A divider's locking arc, 2 mm thick, lies on the front of a steel leg 6 mm thick. Design what joins them: 8,000 a year.

Both have a 3.2 mm hole on a common axis; take that axis and the arc's upper face as datum. The hole is in the middle of a leg 10.5 mm wide. The joint passes up to 73 N sideways. It should have no looseness, since any shift there shows several times larger at the divider's point, yet the arc must be able to swivel stiffly by a fraction of a degree.

With the legs closed, a locking screw stands 11.0 mm away. Its collar is 9.5 mm across, and fingers turn the knob above it. At the back, stay within 3 mm of the leg's face. The tool is used with damp hands.

One rivet does this: it swells as it is set and fills both holes, so no play is left, while the arc can still swivel on it. Shear is small, at 73 / 8.0 = 9 MPa, so strength doesn't decide the size.

I cold-head it from C10C wire, which is soft enough to upset without cracking, and zinc plate it against damp. The shank starts at 3 mm to enter the 3.2 mm holes freely.

The head is 5.2 mm across and 1.4 mm high, which covers the hole by 1 mm all round. It stays 3.6 mm clear of the screw's collar. Its edge is rounded at 1.1 mm, as fingers pass close by.

The tail is upset on the leg's back to 4.8 mm across and 1.5 mm high, well inside the leg's width and the 3 mm allowed.

The model, in FreeCAD:

```python
"""Wing rivet."""

import FreeCAD as App
import Part
from FreeCAD import Vector

LEG_T = 6
WING_T = 2
RIVET_HEAD_D, RIVET_HEAD_H, RIVET_HEAD_R = 5.2, 1.4, 1.1
RIVET_HOLE_D = 3.2
TAIL_D = 4.8
TAIL_H = 1.5

shank, grip = RIVET_HOLE_D / 2, WING_T + LEG_T

head = Part.makeCylinder(RIVET_HEAD_D / 2, RIVET_HEAD_H)
crown = [e for e in head.Edges if e.CenterOfMass.z > RIVET_HEAD_H - 0.001]
head = head.makeFillet(RIVET_HEAD_R, crown)

# the tail is upset on the leg's back
tail = Part.makeCylinder(TAIL_D / 2, TAIL_H, Vector(0, 0, -grip - TAIL_H))
rim = [e for e in tail.Edges if e.CenterOfMass.z < -grip - TAIL_H + 0.001]
tail = tail.makeFillet(TAIL_H / 2, rim)

body = Part.makeCylinder(shank, grip, Vector(0, 0, -grip))
result = body.multiFuse([head, tail])
Part.show(result)
```
